Water at up to 240 bar passes through the handle of a spray gun in this piece, from the hose coupler at the butt to the valve body above. Both neighbours have G 1/4 sockets, 13 mm deep, with a flat copper ring of 8 x 11.5 x 1 mm on the floor; measured from the valve body's mouth, the coupler's mouth lies 83.5 mm away on the same axis, and the handle's shells grip a 13.5 mm diameter at 8 to 10 mm. The gun is dragged about by its hose, wet and with traces of detergent, and 6,000 are wanted each year.

A 13.5 mm grip and G 1/4 ends match standard DN8 pipe, 13.5 x 2.3 mm. I take it in 304 stainless, which needs no coating inside or out.

Each end goes 12 mm into its socket and stops on the ring, so the length is 83.5 + 12 + 12 = 107.5 mm. It is sawn 0.8 mm long at each end and faced, because the end face is the seal.

For the same reason the thread does not start at the tip. A plain nose, 11.4 mm across and 3 mm long, comes first, and the bore is deburred to 9.2 mm. That leaves a clean land from 9.2 to 11.4 mm, wholly on the copper ring.

The weakest wall is at the nose: 1.25 mm between its 11.4 mm outside and the 8.9 mm bore. At 240 bar the hoop stress there is 24 x 8.9 / 2.5 = 85 MPa, which 304 carries easily.

CAD program (CadQuery, mm):

```python
"""Feed pipe.

z runs up the handle from the end face in the coupler; the valve body's mouth lies at z = 95.5.
FEED_MOUTH and FEED_END are measured down the handle from a point inside the valve body.
"""

import cadquery as cq

G_14 = 13.16
PIPE_D, PIPE_WALL, PIPE_THREAD_L = 13.5, 2.3, 14  # DN8 pipe with G 1/4 ends
PIPE_IN = 12
PIPE_NOSE = (11.4, 3)
PIPE_BORE = PIPE_D - 2 * PIPE_WALL
PIPE_MOUTH = 9.2
FEED_MOUTH, FEED_END = 36, 131.5  # the coupler's sleeve slides back outside the butt


def turned(profile):
    """A body of revolution from a closed run of (diameter, z)."""
    return (
        cq.Workplane("XZ")
        .polyline([(d / 2, z) for d, z in profile])
        .close()
        .revolve(360, (0, 0), (0, 1))
    )


PIPE_END = [(PIPE_NOSE[0], 0), PIPE_NOSE, (G_14, PIPE_NOSE[1] + 0.9), (G_14, PIPE_THREAD_L), (PIPE_D, PIPE_THREAD_L + 2)]
FEED_L = FEED_END - FEED_MOUTH + PIPE_IN
length = FEED_L

half = [(PIPE_BORE, (PIPE_MOUTH - PIPE_BORE) / 2), (PIPE_MOUTH, 0), *PIPE_END]

result = turned([*half, *[(d, length - z) for d, z in reversed(half)]])
```
